A satellite receiver with a compass rides on top of the drone's rear hatch. You are designing the lower part of its housing.

Datum: centre of the housing on the floor of a pocket in the foam hatch, x aft, z up. The hatch's surface is 7 mm above that floor, and the pocket will be moulded to your outside. A 12 mm hole at the centre brings up a 3 mm cable. The receiver is 36 × 36 × 12 mm, 22 g, centred at x = 1; the cable enters its underside, straight above the hole. A cover with a 1.8 mm wall closes the top; its rim follows x = 43 cos t, y = 37 sin t (1 + 0.2 cos t). Aft, a latch knob's well begins at x = 43.5; forward, the hatch ends at x = −46.

It stands in the sun all day, and nothing magnetic may come near the compass. 600 a year.

Sun and the compass settle the material: ASA, which keeps its colour and toughness outdoors and isn't magnetic. It is injection moulded as an open bowl with a 1.8 mm floor.

The bowl is 13 mm high and grows by 4 mm all round from floor to rim. That slope centres it in its foam pocket and lets it leave the mould easily. The receiver lies flat on the floor, and its top comes 0.8 mm above the rim. A 10 mm hole passes the cable, within the hatch's 12 mm one.

At the rim the outside matches the cover. The inside runs parallel to the outside, 1.8 mm in, so the rim is as wide as the cover's wall and takes its glue all round. Eight upright ribs stand 1.5 mm above the rim and locate the cover, with 0.3 mm of play at the rim. A spigot all round would also hide the glue, but to carry it the side wall would grow from 1.8 mm at the floor to 3.5 mm at the rim, and so thick a rim is apt to sink and warp just where it must match the cover. The ribs are 1 mm thick at the floor, little over half the wall, so that they hardly mark the outside, and thin to 0.8 mm at the top to leave the mould. They reach 3 mm in from the wall and stay 7 mm clear of the receiver.

The part in CadQuery (millimetres):

```python
"""Dome base."""

import math
import cadquery as cq

DOME = (43, 37)
DOME_WAIST = 13
DOME_FLARE = 4
WALL = 1.8
RIB = (1, 3)  # thickness at the floor; reach in from the wall


def on_circle(d, count, start=0):
    return [(d / 2 * math.cos(a), d / 2 * math.sin(a)) for a in (math.radians(start + 360 * k / count) for k in range(count))]


def egg(z, inset):
    """The dome's plan, narrow end forward."""
    a, b = DOME[0] - inset, DOME[1] - inset
    points = [cq.Vector(a * c, b * s * (1 + 0.2 * c), z) for c, s in on_circle(2, 16)]
    return cq.Wire.assembleEdges([cq.Edge.makeSpline(points, periodic=True, parameters=list(range(17)))])


def dome_bowl(inset, z0, z1):
    wires = [egg(z, inset + DOME_FLARE * (1 - z / DOME_WAIST)) for z in (z0, z1)]
    return cq.Workplane(obj=cq.Solid.makeLoft(wires, True))


ribs = (
    cq.Workplane("XY", origin=(0, 0, WALL - 0.5))
    .polarArray(DOME[1], 22.5, 360, 8)
    .rect(24, RIB[0])
    .extrude(DOME_WAIST + 2, taper=0.5)  # draft
    .cut(dome_bowl(WALL + RIB[1], 0, DOME_WAIST + 4))
)

lip = cq.Solid.makeLoft([egg(DOME_WAIST - 1, WALL + 0.15), egg(DOME_WAIST + 1.5, WALL + 0.5)], True)

base = (
    dome_bowl(0, 0, DOME_WAIST)
    .union(cq.Workplane(obj=lip))  # the next cut leaves only the ribs' tops of this; they locate the cap
    .cut(dome_bowl(WALL, WALL, DOME_WAIST + 2).cut(ribs))  # the inside, parallel to the outside
    .cut(cq.Workplane("XY", origin=(0, 0, -1)).circle(10 / 2).extrude(4))  # cable
)

result = base
```
